An overhead camera with a ring of lamps needs a case that hangs from a flat metal lid. Datum: lens axis at the lid's underside, depths downward.

- Lid: two M3 × 10 countersunk screws at (±25.5, 0), which reach 6 mm into the case.
- Camera board: 34 mm square, 1.6 mm thick, held by M2.5 studs 6 mm long at (−14, −14) and (14, 14).
- The stack from the board's upper face to the outer face of the window is 20.2 mm deep. It includes a lamp board Ø54.
- Window: Ø61 × 2 mm, carried by the stack, to close the case flush.
- Lead: Ø3.5 with a snap-in bush for a 5 mm hole and a wall up to 2.8 mm. It leaves at 55° from x, 12 mm down.
- Room: Ø75 × 35 mm, less the boom that carries the lid. The boom is 20 mm square, and its end stands 33 mm from the axis toward +y, from the datum to 20 mm down.
- Pupils will knock it. 2,000 cases a year.

The case is a round cup with bosses inside, and it has to take knocks and hold small threads. Die-cast A380 gives that shape in one shot at 2,000 a year. Only the threads and the lead's hole are machined.

The camera board's studs reach 6 − 1.6 = 4.4 mm past the board, so its bosses end 5.8 mm down and the threads run right through. Adding the 20.2 mm stack makes the case 26 mm high. The lid's bosses are 1 mm longer, for the 6 mm of screw, and a web joins each to the wall.

The case is 64 mm across the rim, with 1° of draft outside, and clears the boom's end by 1 mm. Its wall is 2.3 to 2.7 mm, within the bush's grip. At the mouth it thins to about 1.25 mm round a recess for the window. The recess is 2.3 mm deep, so the window stays 0.3 mm off its seat and hangs on the stack alone.

CAD program (FreeCAD, mm):

```python
"""Camera case."""

import math

import FreeCAD as App
import Part
from FreeCAD import Vector

WALL = 2
DRAFT = 1
CAMERA_D = 64
CAMERA_HIGH = 26
LID_SCREW_R, CAMERA_BOSS = 25.5, 5.8
CAMERA_HOLES = [(-14, -14), (14, 14)]
PANE_D, PANE = 61, 2
CAMERA_LEAD_HOLE, CAMERA_LEAD_ANGLE, CAMERA_LEAD_Z = 5, 55, -12


def slope(degrees):
    return math.tan(math.radians(degrees))


def fin(x0, x1, y0, y1, z0, z1, draft):
    """A rib that is thickest at its root z1, and has the given sizes at its tip z0."""
    levels = []
    for z in (z0, z1):
        run = (z - z0) * slope(draft)
        levels.append(Part.makePolygon([
            Vector(x0 - run, y0 - run, z),
            Vector(x1 + run, y0 - run, z),
            Vector(x1 + run, y1 + run, z),
            Vector(x0 - run, y1 + run, z),
            Vector(x0 - run, y0 - run, z),
        ]))
    return Part.makeLoft(levels, True, True)


def peg(x, y, d, z0, z1, draft):
    """A round boss or core pin: d across at z0, and wider toward z1."""
    if not draft:
        return Part.makeCylinder(d / 2, z1 - z0, Vector(x, y, z0))
    return Part.makeCone(d / 2, d / 2 + slope(draft) * (z1 - z0), z1 - z0, Vector(x, y, z0))


def turned(*outline):
    """A piece turned about z from its (radius, z) outline."""
    points = [Vector(r, 0, z) for r, z in outline]
    face = Part.Face(Part.makePolygon(points + points[:1]))
    return face.revolve(Vector(0, 0, 0), Vector(0, 0, 1), 360)


LID_SCREWS = [(-LID_SCREW_R, 0), (LID_SCREW_R, 0)]
CAMERA_LEAD_WAY = Vector(math.cos(math.radians(CAMERA_LEAD_ANGLE)), math.sin(math.radians(CAMERA_LEAD_ANGLE)), 0)


def camera_casting():
    top, rim = CAMERA_D / 2 - CAMERA_HIGH * slope(DRAFT), CAMERA_D / 2
    seat, inner = PANE + 0.3 - CAMERA_HIGH, PANE_D / 2 - 1.2
    case = turned((0, 0), (top - 0.5, 0), (top, -0.5), (rim, -CAMERA_HIGH), (PANE_D / 2 + 0.25, -CAMERA_HIGH), (PANE_D / 2 + 0.15, seat), (inner + 0.4, seat),
                  (inner - 0.4, -WALL - 1), (inner - 1.4, -WALL), (0, -WALL))
    bosses = [peg(x, y, 6, -CAMERA_BOSS, -WALL, 3) for x, y in CAMERA_HOLES] + [peg(x, y, 6, -CAMERA_BOSS - 1, -WALL, 3) for x, y in LID_SCREWS]
    rib = fin(LID_SCREW_R, inner + 1, -2.4, 2.4, -CAMERA_BOSS - 1, -WALL, 3)
    ribs = [rib.rotated(Vector(0, 0, 0), Vector(0, 0, 1), angle) for angle in (0, 180)]
    return case.multiFuse(bosses + ribs).removeSplitter()


level = Vector(0, 0, CAMERA_LEAD_Z)
case = camera_casting()
holes = [peg(x, y, 2.5, -CAMERA_BOSS, 0, 0) for x, y in CAMERA_HOLES] + [peg(x, y, 3, -CAMERA_BOSS - 1, 0, 0) for x, y in LID_SCREWS]
holes.append(Part.makeCylinder(CAMERA_LEAD_HOLE / 2, 7, level + CAMERA_LEAD_WAY * (CAMERA_D / 2 - 6), CAMERA_LEAD_WAY))

result = case.cut(holes).removeSplitter()
Part.show(result)
```
